- Carries oil between the bulb in an oven and the capsule of its thermostat.
- Datum: the capsule's axis and the case's underside.
- Capsule end: 2.1 mm hole in the inlet stud, at height 15.2, facing +y; the tube's end sits 1 from the axis. The joint must stay oil-tight.
- Way out: through the case's wall at y = -27, x = 19.6, same height, where the case grips a 2 mm tube. Inside, there is room up to the cover's side at x = 21.2.
- Bulb end: 2.1 mm socket; the tube enters 6, oil-tight as well.
- Route outside the case: 700. The fitter bends it by hand.
- Shipped coiled, to fit a carton 70 wide.
- The bulb holds 2,600 mm³ of oil. Oil in this tube falsifies the reading: at most 10% of that.
- Up to 290 C at the bulb, 3 bar.
- 100,000 a year.

Soft copper suits a tube that is coiled at the factory, unwound by hand and brazed at both ends. The outside is 2 mm, as the sockets and the case's grip want.

The bore is set by the reading error. At 0.6 mm, the tube's 865 mm or so hold 0.283 x 865 = 245 mm³, 9% of the bulb. A 0.7 mm bore would hold 333 mm³, or 13%, and miss the limit. The wall is then 0.7 mm, far more than 3 bar needs, and it resists kinking.

The stud faces away from the exit, so the tube runs 13 mm out, turns back in a half circle of 9.8 mm radius and leaves straight through the wall. About 770 mm remains free outside, 70 mm more than the route.

For shipping, that length is wound in turns of 24 to 29 mm radius. These are wide enough to be opened by hand without sharp bends.

CAD program (CadQuery, mm):

```python
"""Capillary, coiled for shipping.

The origin is the middle of the tube's end in the stud: 1 from the capsule's axis, 15.2 above the case's underside.
x points along the brief's +y, y along its -x, and z up.
"""

import cadquery as cq

tube_d = 2
tube_bore = 0.6
loop_r = 9.8
tube_bends = [  # feed, tilt of the bending plane, angle, radius, rise in one turn
    (13, 0, 180, loop_r, 0),  # a loop inside the case
    (42, 145, 11.5, 15, 0),
    (30, 0, 745, 25.5, 10.5),  # the coil for shipping starts here
    (0, 0, 90, 29, 15),
    (0, 0, 296, 24, 15),
    (0, 14.5, 395, 25.5, 10),
    (0, 20.8, 106, 26.5, 0),
    (20, 0, 0, 0, 0)]

start = cq.Location((0, 0, 0), (1, 0, 0), 180)


def tube_stations():
    """Frames along the capillary, a list for each row of tube_bends: x ahead, y to the bend's centre, z down the coil."""
    frame, rows = start, []
    for feed, tilt, angle, radius, rise in tube_bends:
        straight, curved = round(feed / 5), round(angle / 12)
        row = [frame * cq.Location((feed * k / straight, 0, 0)) for k in range(1, straight + 1)]
        for a in (angle * k / curved for k in range(1, curved + 1)):
            row.append(
                frame
                * cq.Location((0, 0, 0), (1, 0, 0), tilt)
                * cq.Location((feed, radius, -rise * a / 360), (0, 0, 1), a)
                * cq.Location((0, -radius, 0), (1, 0, 0), -tilt)
            )
        rows.append(row)
        frame = row[-1]
    return rows


stations = tube_stations()


def hose(ring, frames):
    """A hollow section carried through the frames."""
    sections = [ring.moved(frame) for frame in frames]
    outside = cq.Solid.makeLoft([s.outerWire() for s in sections])
    inside = cq.Solid.makeLoft([s.innerWires()[0] for s in sections])
    walls = [f for f in outside.Faces() + inside.Faces() if f.geomType() != "PLANE"]
    return cq.Solid.makeSolid(cq.Shell.makeShell([sections[0], sections[-1], *walls]))


ring = cq.Face.makeFromWires(
    cq.Workplane("YZ").circle(tube_d / 2).val(),
    [cq.Workplane("YZ").circle(tube_bore / 2).val()],
)
capillary = hose(ring, [start, *sum(stations, [])])

result = cq.Workplane(obj=capillary)
```
